Background: on a small drill's table, work is guided along a straight edge that slides sideways and clamps anywhere.

- The table is 120 mm wide. A T-slot crosses the guiding edge at right angles, its centre 16.5 mm from one side of the table.
- Slot: 7.0 mm wide through lips 2.5 mm thick; below them 11 mm wide and 6 mm high.
- In the slot runs a nut, 12 mm long, 10 wide and 5 thick, threaded M5. It must travel with the edge when loosened.
- A knurled M5 × 12 thumb screw, head 20 mm across and 4 mm high, clamps by hand. Its head may not stand above the edge, and fingers must reach it.
- Square to the slot within 0.25° on a plain stretch of slot.
- Flat on the table, at least 6 mm high and no more than 12.
- Bare hands, chips. 8,000 are needed yearly.

Squareness comes from a long, close tongue in the slot. The tongue is 20 mm long and 6.95 mm wide, so 0.05 mm of play allows 0.05 / 20 rad, about 0.15°. It lies wholly under the 21 mm wide body. A gap 13 mm long in its underside straddles the nut, so the tongue's ends push the nut along.

At this volume I die-cast the body in zinc, 116 mm long and 9 mm high, and mill only the two flanks of the tongue, from one zero. The same cut leaves a 0.3 mm deep relief on either side, so no corner radius holds the fence off the table.

The screw's seat is 4.5 mm up, which puts the top of its head at 8.5 mm, below the fence's top. A 16 mm wide opening across the recess lets fingers turn it. Elsewhere the underside is hollowed to about 2 mm walls with cross ribs. The guiding faces carry 1° of draft, 0.16 mm over the height.

CAD program (CadQuery, mm):

```python
"""Fence."""

from math import radians, tan
import cadquery as cq

SLOT_Y = -43.5
SLOT_W = 7
LIP_T = 2.5
FENCE_W = 21
FENCE_L = 116
FENCE_H = 9
FENCE_Y0 = -60
FENCE_SEAT = 4.5
FINGER_W = 16
TONGUE_L, TONGUE_W, TONGUE_H = FENCE_W - 1, SLOT_W - 0.05, 5  # under the fence; keeps it square and carries the nut along
RELIEF_W, RELIEF_H = 3, 0.3  # beside the tongue, so that the fence lies flat
SLOT_NUT_L = 12


def slope(angle):
    return tan(radians(angle))


def peg(at, way, d, length, draft):
    """A round boss, pin or hole from a point along a direction; draft narrows it."""
    cone = cq.Solid.makeCone(d / 2, d / 2 - length * slope(draft), length, cq.Vector(*at), cq.Vector(*way))
    return cq.Workplane(obj=cone)


def rib(at, length, width, height, draft, r=0):
    """A drafted block on its root at `at`; a negative height hangs it."""
    outline = cq.Sketch().rect(length, width)
    if r:
        outline = outline.vertices().fillet(r).reset()
    plane = cq.Plane(origin=at, xDir=(1, 0, 0), normal=(0, 0, height))
    return cq.Workplane(plane).placeSketch(outline).extrude(abs(height), taper=draft)


def pocket(at, length, width, depth, draft):
    """The room between ribs, open downward, with rounded corners."""
    return rib(at, length, width, depth, draft).edges("not <Z").fillet(1.5)


def fence_casting():
    """Origin under the clamp screw, on the table."""
    y0, y1 = FENCE_Y0 - SLOT_Y, FENCE_Y0 - SLOT_Y + FENCE_L
    fence = (
        rib((0, (y0 + y1) / 2, 0), FENCE_W, FENCE_L, FENCE_H, 1)
        .edges("not <Z")
        .fillet(0.8)
        .cut(peg((0, 0, FENCE_H), (0, 0, -1), 22.5, FENCE_H - FENCE_SEAT, 3))
        .cut(rib((0, 0, FENCE_H), FENCE_W + 2, FINGER_W, FENCE_SEAT - FENCE_H, 3))  # opens the recess to the fingers
    )
    cell = (y1 - 13) / 3  # hollow underside and tongue
    for k in range(3):
        fence = fence.cut(pocket((0, 12 + cell * (k + 0.5), 0), FENCE_W - 4, cell - 2, FENCE_H - 2, 2.5))
    for y in (-11, 8):
        fence = fence.cut(pocket((0, y, 0), FENCE_W - 4, 6, FENCE_SEAT - 1.8, 2.5))
    fence = (
        fence
        .union(rib((0, 0, 0), TONGUE_L, SLOT_W + 0.7, -TONGUE_H, 1.5, 0.8))
        .cut(rib((0, 0, -TONGUE_H), SLOT_NUT_L + 1, SLOT_W + 2, TONGUE_H - LIP_T + 0.3, 3))
    )
    for side in (-1, 1):
        fence = fence.cut(peg((0, 0, 0), (0, 0, side), 5.3, FENCE_SEAT, -3))
    return fence


reliefs = (
    cq.Workplane("XY", origin=(0, 0, RELIEF_H))
    .rarray(1, TONGUE_W + RELIEF_W, 1, 2)
    .rect(FENCE_W + 2, RELIEF_W)
    .extrude(-(TONGUE_H + RELIEF_H))
)

result = fence_casting().cut(reliefs)
```
